A glazed cover on a tape deck hinges on two short posts that must also float, so that the glass can settle flat. Design the post.

Its lower end face is the datum. A shoulder screw comes up through the deck: the 6 mm shoulder ends at that face, and an M5 thread continues for 9.5 mm. Screw and post slide and turn together, and a 13 N spring pulls them down.

The cover's hinge bar turns on a 4 mm grooved pin, square to the post, with its axis 30.5 mm above the datum. The pin must sit tight in the post. The bar's side face is 4 mm from the post's axis, and the bar reaches from 26.5 to 34.5 in height.

Between the deck's rim and the cover there is 5.3 mm of room on one side of the axis and 5.5 on the other. Allow a 50 N sideways push at the pin. Dry room air. 800 a year.

Room and bar both point to 8 mm diameter: it just meets the bar's face and leaves over 1 mm to rim and cover. The post is 34.5 long, level with the bar's top.

The 50 N push bends it most at the lower end, where the thread hollows it. There 50 × 30.5 = 1,525 N·mm acts on an 8 mm round with a 5 mm bore, whose modulus is 43 mm³, so the stress is 36 MPa. Free-cutting steel carries that easily, and it also holds a pressed pin with only 2 mm of metal on each side.

The M5 thread is 11 deep, so the screw's shoulder seats before its end bottoms. The cross hole is drilled straight to 4 H11 and needs no reaming, because the grooved pin's raised ridges give way as it is pressed in and grip a drilled hole.

The post is turned from bar, with a 0.5 chamfer on top, then cross-drilled and zinc plated with the fits masked.

CAD program (CadQuery, mm):

```python
"""Hinge shaft."""

import cadquery as cq

DECK_T = 36
DECK_FLOOR = 15
GLASS_T = 3
COVER_T = 3
BAR_T = 8
COVER_Z = DECK_T + GLASS_T
HINGE_FLOAT = 0.5
PITCH = {3: 0.5, 3.5: 0.79, 4: 0.7, 5: 0.8, 6: 1, 8: 1.25, 12: 1.75}

SHAFT_Z, SHAFT_THREAD = DECK_FLOOR + HINGE_FLOAT, 11
COVER_PIN_Z = COVER_Z + COVER_T + BAR_T / 2 - SHAFT_Z
HINGE_SHAFT = [(0, 0), (4, 0), (4, COVER_PIN_Z + 3.5), (3.5, COVER_PIN_Z + 4), (0, COVER_PIN_Z + 4)]

shaft = (
    cq.Workplane("XZ")
    .polyline(HINGE_SHAFT)
    .close()
    .revolve(360, (0, 0, 0), (0, 1, 0))
    .faces("<Z")
    .workplane()
    .hole(5, SHAFT_THREAD)
    .faces("<Z")
    .workplane()
    .hole(5 - PITCH[5], SHAFT_THREAD + 2 * PITCH[5])
)
cover_pin = cq.Workplane("XZ", origin=(0, 0, COVER_PIN_Z)).circle(4 / 2).extrude(6, both=True)

result = shaft.cut(cover_pin)
```
